The lid of an outdoor electrical box has to keep out water jets (IP65) and still be opened by technicians now and then. What goes between lid and box is yours. The rim is 200 by 220 outside, with corners of about 11 radius, and 7 wide. In each corner it widens to a square post that reaches 20 in from both edges. M6 screws pass at (±89, ±99) from the middle. On each sits a steel washer, 12 across and 1.6 thick, between rim and lid, so that gap is fixed. The lid is 4 mm aluminium and won't stand much pressure between its four screws. There are two boxes to a robot, so 800 a year.

Four screws on a rim of more than 800 mm can't squeeze solid rubber evenly; a 4 mm lid would bow between them. Closed-cell foam needs little force and takes up no water.

The washers fix the gap at 1.6 mm, so the sheet's thickness sets the squeeze: 2.5 mm gives 0.9 / 2.5 = 36 %. The technician can't overtighten it.

The shape follows the rim: a band 7 wide that widens round the corner posts. The holes are 12.5, so the washers stand in them and bear on metal. That leaves 4.75 of foam between hole and outer edge, and 2.75 on the inner side, which is the narrowest seal.

A laser cuts it in one piece from flat sheet, so there is no joint to leak and no tool to pay for.

The part in build123d (millimetres):

```python
"""Lid gasket. Closed-cell foam."""

import math
from build123d import *

def corners(x, y):
    return [(x, y), (-x, y), (-x, -y), (x, -y)]


WASHER = {6: (6.4, 12, 1.6), 8: (8.4, 16, 1.6)}  # ISO 7089: bore, outside and thickness
BOX_W = 200
BOX_H = 220
BOX_WALL = 7
BOX_POST = 20
GASKET_T = 2.5
LID_SCREWS = corners(BOX_W / 2 - 11, BOX_H / 2 - 11)
UP = (Align.CENTER, Align.CENTER, Align.MIN)


def pad(long, wide, corner, root, face, draft=3):
    """A drafted pad with round corners, of this size at its face."""
    wider = abs(face - root) * math.tan(math.radians(draft))
    with BuildPart() as part:
        with BuildSketch(Plane.XY.offset(root)):
            RectangleRounded(long + 2 * wider, wide + 2 * wider, corner + wider)
        if draft:
            with BuildSketch(Plane.XY.offset(face)):
                RectangleRounded(long, wide, corner)
            loft(ruled=True)
        else:
            extrude(amount=face - root)
    return part.part


def box_opening(z, less):
    """The inside outline, which goes round the four screw posts."""
    with BuildSketch(Plane.XY.offset(z)) as opening:
        Rectangle(BOX_W - 2 * (BOX_WALL + less), BOX_H - 2 * (BOX_WALL + less))
        with Locations(*corners(BOX_W / 2, BOX_H / 2)):
            RectangleRounded(2 * (BOX_POST + less), 2 * (BOX_POST + less), 7, mode=Mode.SUBTRACT)
        fillet(opening.vertices().filter_by(lambda v: max(abs(v.X) - BOX_W / 2, abs(v.Y) - BOX_H / 2) > -BOX_WALL - less - 0.01), 4)
    return opening.sketch.face()


GASKET_HOLE = WASHER[6][1] + 0.5

with BuildPart() as gasket:
    add(pad(BOX_W, BOX_H, 11, 0, GASKET_T, 0))
    extrude(box_opening(0, 0), GASKET_T, mode=Mode.SUBTRACT)
    with Locations(*LID_SCREWS):
        Cylinder(GASKET_HOLE / 2, GASKET_T, align=UP, mode=Mode.SUBTRACT)

result = gasket.part
```
